Inside a 160 A switch cabinet, the protective conductors of two supplies and one load have to be joined to each other and to the steel back.
- Four places, one of them spare, each for a lug with an M8 hole on a conductor of up to 35 mm². Any lug must come off without loosening another.
- The part goes on two M8 studs of the cabinet's back, 175 apart. Spacers 20 across hold it 3 clear of the sheet.
- Its smallest section must not be less than that of the largest conductor.
- Serrated nuts with flanges 17.9 across are used throughout.
- Dry indoor air, up to 40 °C.
- 3,000 pieces a year.

Copper ETP joins the conductors directly, so fault current between them need not pass through painted steel. The bar is 200 x 25 x 4, pierced and blanked in one stroke, then tinned so that the lug faces stay clean.

Each lug gets a stud of its own, pressed into an 8 mm hole, so removing one disturbs no other. The stud heads are 1.8 high and fit in the 3 mm behind the bar. The four holes are 35 apart, which leaves 17 between neighbouring nut flanges for a spanner and the next lug.

The end holes are 9, clearance for the M8 studs of the back. They are also the weakest section: (25 - 9) x 4 = 64 mm², against 35 mm² for the largest conductor.

The part in build123d (millimetres):

```python
"""Earth bar. Joins the protective conductors in copper, each on a stud of its own"""

from build123d import *

BOTH = (1, -1)
LUG_HOLE = 9
EARTH_BAR = (200, 25)
EARTH_BAR_T = 4
EARTH_BAR_FIXINGS, EARTH_WAYS = [(s * 87.5, 0) for s in BOTH], [((k - 1.5) * 35, 0) for k in range(4)]  # both supplies, the load and a spare


def rects(w, h, centres=((0, 0),), r=0):
    with BuildSketch() as sketch:
        with Locations(*centres):
            RectangleRounded(w, h, r) if r else Rectangle(w, h)
    return sketch.sketch


def discs(d, centres=((0, 0),)):
    with BuildSketch() as sketch:
        with Locations(*centres):
            Circle(d / 2)
    return sketch.sketch


def pad(sketch, start, end, draft=0, plane=Plane.XY, mode=Mode.ADD, r=0):
    """Extrudes a sketch from one height over the plane to another; with draft it narrows on the way, and r rounds its end."""
    prism = extrude(sketch, amount=abs(end - start), dir=(0, 0, 1), taper=draft, mode=Mode.PRIVATE)
    if r:
        prism = Part([solid.fillet(r, solid.edges().group_by(Axis.Z, tol_digits=3)[-1]) for solid in prism.solids()])
    if end < start:
        prism = prism.mirror(Plane.XY)
    add(prism.moved(plane.offset(start).location), mode=mode)


def pocket(sketch, start, end, draft=0, plane=Plane.XY, r=0):
    pad(sketch, start, end, draft, plane, Mode.SUBTRACT, r)


with BuildPart() as bar:
    pad(rects(*EARTH_BAR), 0, EARTH_BAR_T)
    pocket(discs(LUG_HOLE, EARTH_BAR_FIXINGS), 0, EARTH_BAR_T)
    pocket(discs(8, EARTH_WAYS), 0, EARTH_BAR_T)  # clinch studs M8

result = bar.part
```
